Two of these blades make a 610 mm folding propeller that turns anticlockwise seen from above, with a pitch of about 200 mm. Each swings on a 6 mm screw 25 mm from the shaft, through a bronze bush 10 mm across and 7 mm long, with a groove 3 mm wide and 9 mm in diameter at mid-length; between the hub's plates, disc springs pinch the bush alone between a PTFE washer and a steel shim, both 12 mm across. The hub's round boss, 13.5 mm in radius about the shaft, must be cleared as the blade folds about 90° either way. The pair gives 47 N at 3,600 rpm in laden hover and 105 N at 5,350 rpm at peak. It flies outdoors from -10 to +40 °C, and 900 of this hand are needed a year.

At 900 a year, and with a twisted shape that must repeat closely for balance, moulding pays. Glass-filled nylon is tough and flows round the bush, locking into its groove.

The blade is 280 mm from screw to tip. Twist falls from 18° at 65 mm to 6° at the tip, near the wanted pitch over the outer part. The chord peaks at 46 mm, and the thinnest edges are 0.9 mm and rounded so that the melt fills them.

The root is 7 mm thick, like the bush, and rounded at 11 mm, which clears the boss by 0.5 mm. It is cored from both faces to a 4.4 mm web with 2.2 mm ribs, to avoid sink marks; the rounded edges narrow the outer ribs to 1.6 mm at the faces. The washer and the shim reach 1 mm past the bush all round, and nylon flush with it would take part of the pinch, the more so as it swells with moisture. So the 14.4 mm ring round the bush lies 0.2 mm below it on each face, and the bush is pinched alone.

At peak speed about 38 g, centred 130 mm from the shaft, pulls 1,550 N: 23 MPa on the bush, over the ring's 6.6 mm. Bending is the worry: 52 N x 160 mm on the cored root's 66 mm³ is about 126 MPa before the pull relieves it, so a spin test comes first.

The part in build123d (millimetres):

```python
"""Blade CCW."""

import functools
from math import radians, tan
from build123d import *

PROP_D, BLADE_PIVOT = 610, 25
BLADE_BOLT_D = 6
ROOT_T = 7
ROOT_W = 22
BLADE_BUSH_D = 10
BLADE_BUSH_WAIST = 9
BLADE_BUSH_GROOVE = 3
BLADE_LENGTH = PROP_D / 2 - BLADE_PIVOT
BLADE_ROWS = [(14, ROOT_W, 0, ROOT_T, ROOT_T, 0), (26, 25, 4, 5, 4.2, 0), (42, 34, 13, 4.5, 2, 0.6), (65, 43, 18, 4.3, 1.1, 1.4), (95, 46, 15, 3.9, 0.9, 1.8), (125, 43, 12.5, 3.5, 0.9, 1.8),
              (160, 39, 10, 3, 0.9, 1.7), (200, 33, 8, 2.5, 0.9, 1.5), (240, 27, 7, 2, 0.9, 1.2), (265, 21, 6, 1.7, 0.9, 0.9), (BLADE_LENGTH, 14, 6, 1.4, 0.9, 0.5)]
ROOT_WEB, ROOT_RIB, ROOT_CORED = 4.4, 2.2, 26   # the root is cored on both faces, so that it doesn't sink
EYE_DROP = 0.2                  # the ring round the bush lies this far below its ends, clear of the washer and the shim
EDGE_BULGE = 0.6                # the most that a rounded edge stands out
CHORD_STEPS, CROWN = (0, 0.08, 0.2, 0.35, 0.55, 0.78, 1), (0, 0.55, 0.9, 1, 0.87, 0.5, 0)


def blade_curve(x, chord, pitch, lift, arch):
    """From the leading edge, toward -y, to the trailing edge: the chord line, lifted and arched."""
    return Edge.make_spline([Vector(x, chord * (0.5 - s), chord * (0.5 - s) * tan(radians(pitch)) + lift + arch * c) for s, c in zip(CHORD_STEPS, CROWN)], parameters=list(CHORD_STEPS))


def edge_bulge(edge):
    return min(0.4 * edge, EDGE_BULGE)


def blade_section(x, chord, pitch, thick, edge, hollow):
    # an undercambered aerofoil with a round nose; its trailing edge is rounded too, so that the melt fills it
    bulge = Vector(0, edge_bulge(edge), 0)
    back, belly = (blade_curve(x, chord - 2 * bulge.Y, pitch, lift, arch) for lift, arch in ((edge / 2, hollow + thick - edge), (-edge / 2, hollow)))
    return Face(Wire([back, Edge.make_three_point_arc(back @ 1, (back @ 1 + belly @ 1) / 2 - bulge, belly @ 1),
                      belly, Edge.make_three_point_arc(belly @ 0, (back @ 0 + belly @ 0) / 2 + bulge, back @ 0)]))


def make_blade_bush():
    """Moulded into the blade's eye, which grips its waist."""
    with BuildPart() as bush:
        Cylinder(BLADE_BUSH_D / 2, ROOT_T)
        Cylinder(BLADE_BUSH_D, BLADE_BUSH_GROOVE, mode=Mode.SUBTRACT)
        Cylinder(BLADE_BUSH_WAIST / 2, BLADE_BUSH_GROOVE)
        Hole(BLADE_BOLT_D / 2)
    return bush.part


@functools.cache
def make_blade_ccw():
    """Origin on its bolt, span along x."""
    root, land = BLADE_ROWS[0], ROOT_W / 2 - EDGE_BULGE
    with BuildPart() as blade:
        loft([blade_section(*row) for row in BLADE_ROWS])
        extrude(blade_section(0, *root[1:]), amount=root[0], dir=(1, 0, 0))
        with BuildSketch(Plane.YZ):
            with BuildLine():
                Polyline((land, ROOT_T / 2), (0, ROOT_T / 2), (0, -ROOT_T / 2), (land, -ROOT_T / 2))
                ThreePointArc((land, -ROOT_T / 2), (ROOT_W / 2, 0), (land, ROOT_T / 2))
            make_face()
        revolve(axis=Axis.Z, revolution_arc=180)
        with BuildSketch(mode=Mode.PRIVATE) as core:
            with Locations(((ROOT_CORED + ROOT_RIB - ROOT_W / 2) / 2, 0)):
                SlotOverall(ROOT_CORED - ROOT_RIB + ROOT_W / 2, ROOT_W - 2 * ROOT_RIB)
            Circle(BLADE_BUSH_D / 2 + ROOT_RIB, mode=Mode.SUBTRACT)
        for face in (Plane.XY, Plane.XY.rotated((180, 0, 0))):
            extrude(face.offset(ROOT_WEB / 2) * core.sketch, amount=ROOT_T, mode=Mode.SUBTRACT)
        with Locations((0, 0, ROOT_T / 2), (0, 0, -ROOT_T / 2)):        # lower the ring; the cut runs out into the coring
            Cylinder(BLADE_BUSH_D / 2 + ROOT_RIB + 0.5, 2 * EYE_DROP, mode=Mode.SUBTRACT)
        Hole(BLADE_BUSH_WAIST / 2)
        add(make_blade_bush(), mode=Mode.SUBTRACT)
    return blade.part


result = make_blade_ccw()
```
